Stacks of trays run on belts at 230 mm height, and something beside them has to keep them in line. One guide is needed on each side of the conveyor.

- Trays are 600 mm across the run; the lowest one has an 8 mm thick plate that lies on the belts.
- Running clearance about 2 mm a side.
- Stacks that enter from the left may be 10 mm off line.
- Two pillars, 20 mm in diameter, end at belt height. Their axes are 320 mm from the conveyor's middle, at x 0 and x 610 along the run, each with an M6 screw from above.
- A gearbox begins at x 665 on one side.
- Sideways push up to 200 N.
- Dry hall; trays rub on it every shift.
- 80 a year.

An 8 mm thick strip lying on the pillars is exactly level with the lowest tray's plate, so it guides the stack by its strongest edge.

The strip is 26 mm wide. Pushed midway between the pillars with 200 N it sees 34 MPa and bends 0.4 mm. Aluminium would bend 1.2 mm, over half of the 2 mm clearance, so I take S235 and zinc-plate it.

The guiding edge runs 302 mm from the middle. From x -35 to the end at x -125 it flares out to 314 mm, which catches a tray 10 mm off line; the bend has a 40 mm radius so that no corner digs in. The other end stops at x 650, 15 mm before the gearbox.

The strip is flat and has plain 6.6 mm holes, so turned over it serves the other side. One laser-cut shape covers both.

The part in CadQuery (millimetres):

```python
"""Return side guide. x 895 here is the brief's x 0; y is measured from the conveyor's middle, and z = 0 is the underside, at belt height."""

import cadquery as cq

CLEAR = {3: 3.4, 4: 4.5, 5: 5.5, 6: 6.6, 8: 9, 10: 11, 12: 13.5}
LOWER_BARS = (197, 588, 895)
STUB_X = 1505
TRAY_L = 600
SIDE_GUIDE_W, SIDE_GUIDE_T, GUIDE_PILLAR_Y = 26, 8, 320

# corners of the guiding edge as x and room beside a tray; pillars as x and distance from the middle
corners = [(770, 14), (860, 2), (1545, 2)]
pillars = [(x, GUIDE_PILLAR_Y) for x in (LOWER_BARS[2], STUB_X)]

edge = [(x, TRAY_L / 2 + room) for x, room in corners]

result = (
    cq.Workplane("XY")
    .polyline(edge + [(x, y + SIDE_GUIDE_W) for x, y in edge[::-1]])
    .close()
    .extrude(SIDE_GUIDE_T)
    .edges("|Z and (not (<X or >X))")
    .fillet(40)
    .edges("|Z and (<X or >X)")
    .fillet(4)
    .faces(">Z")
    .workplane(origin=(0, 0, SIDE_GUIDE_T))
    .pushPoints(pillars)
    .hole(CLEAR[6])
)
```
